The electronics of a spraying drone stand on a flat deck under its dome. The deck also ties together the clamps that hold the four arms. 200 a year.

From the drone's centre, with the arms on the diagonals:
- Clamp tops, one level, M3 threads: on each diagonal at 70 and 100 mm out, 31 mm to each side.
- One more M3 screw per diagonal, on it at 100 mm, reaches down into the arm's stub.
- Four M3 standoffs at (±35, ±22).
- Plugs must pass through: 11 x 5.2 mm near (60, 0); 7 x 4 mm near (-62, 0), at (0, -84.5) and on each diagonal at 52 mm.
- Flight controller 54 x 72 mm in the middle, radio 46 x 36 mm at (0, 68), regulator 22 x 40 mm at (83, 0).
- The dome's inside radius here is 112.5 mm.
- Live 44 V lugs end 1.6 mm below.
- At full thrust each arm bends the frame with 33 N m.

With live lugs 1.6 mm below, the deck should be an insulator, yet stiff enough to tie eight clamps. Phenolic laminate, 4 mm thick, does both, and a router cuts outline and holes in one setting without tooling.

The outline is an octagon with its diagonal edges 105 mm from the centre, 5 mm beyond the outer screws. Its corners, rounded to 4 mm, reach about 110.5 mm and so clear the dome by 2 mm. Straight edges between the diagonals leave it 199 mm across.

There are 24 holes of 3.4 mm: sixteen for the clamps, four for the screws into the stubs, four for the standoffs. An 18 mm hole passes the larger plug, and two more of that size serve the leads at the front and at (-62, 0). The four on the diagonals are 10 mm, as a 7 x 4 mm plug measures 8.1 mm corner to corner.

CAD program (build123d, mm):

```python
"""Deck."""

import math
from build123d import *

ARM_ANGLES = (45, 135, 225, 315)  # rear right, rear left, front left, front right
M3_CLEAR = 3.4
CLAMP_AT = (70, 100)
PLATE_SCREW_Y = 31
DECK_T = 4
DECK_REACH = 105
DECK_HALF = 35.5
MAIN_WAY = (0, -84.5)
DECK_WAYS, DECK_WAY_D, SIGNAL_WAY_R, SIGNAL_WAY_D = ((60, 0), (-62, 0), MAIN_WAY), 18, 52, 10
MAST_X = 35
MAST_Y = 22
CUT = Mode.SUBTRACT


def polar(radius, angle, about=(0, 0)):
    return about[0] + radius * math.cos(math.radians(angle)), about[1] + radius * math.sin(math.radians(angle))


def turned(point, angle):
    return polar(point[1], angle + 90, polar(point[0], angle))


def area(points):
    return sum(a[0] * b[1] - b[0] * a[1] for a, b in zip(points, [*points[1:], points[0]])) / 2


def outline(points):
    """A face through corners (x, y) or (x, y, radius)."""
    points = list(points) if area(points) > 0 else list(points)[::-1]
    with BuildSketch(mode=Mode.PRIVATE) as sketch:
        Polygon(*[p[:2] for p in points], align=None)
        for p in points:
            if len(p) > 2 and p[2] > 0:
                fillet(sketch.vertices().sort_by_distance((*p[:2], 0))[0], p[2])
    return sketch.sketch


PLATE_SCREWS = [turned((x, y), a) for a in ARM_ANGLES for x in CLAMP_AT for y in (-PLATE_SCREW_Y, PLATE_SCREW_Y)]
DECK_SCREWS = [*PLATE_SCREWS, *[polar(CLAMP_AT[1], a) for a in ARM_ANGLES]]  # the last four reach into the stubs and key them
MASTS = [(x, y) for x in (-MAST_X, MAST_X) for y in (-MAST_Y, MAST_Y)]

with BuildPart() as deck:
    with BuildSketch():
        add(outline([(*turned((DECK_REACH, y), a), 4) for a in ARM_ANGLES for y in (-DECK_HALF, DECK_HALF)]))
        with Locations(*DECK_WAYS):
            Circle(DECK_WAY_D / 2, mode=CUT)
        with PolarLocations(SIGNAL_WAY_R, 4, ARM_ANGLES[0]):
            Circle(SIGNAL_WAY_D / 2, mode=CUT)
    extrude(amount=DECK_T)
    with Locations(*DECK_SCREWS, *MASTS):
        Hole(M3_CLEAR / 2)

result = deck.part
```
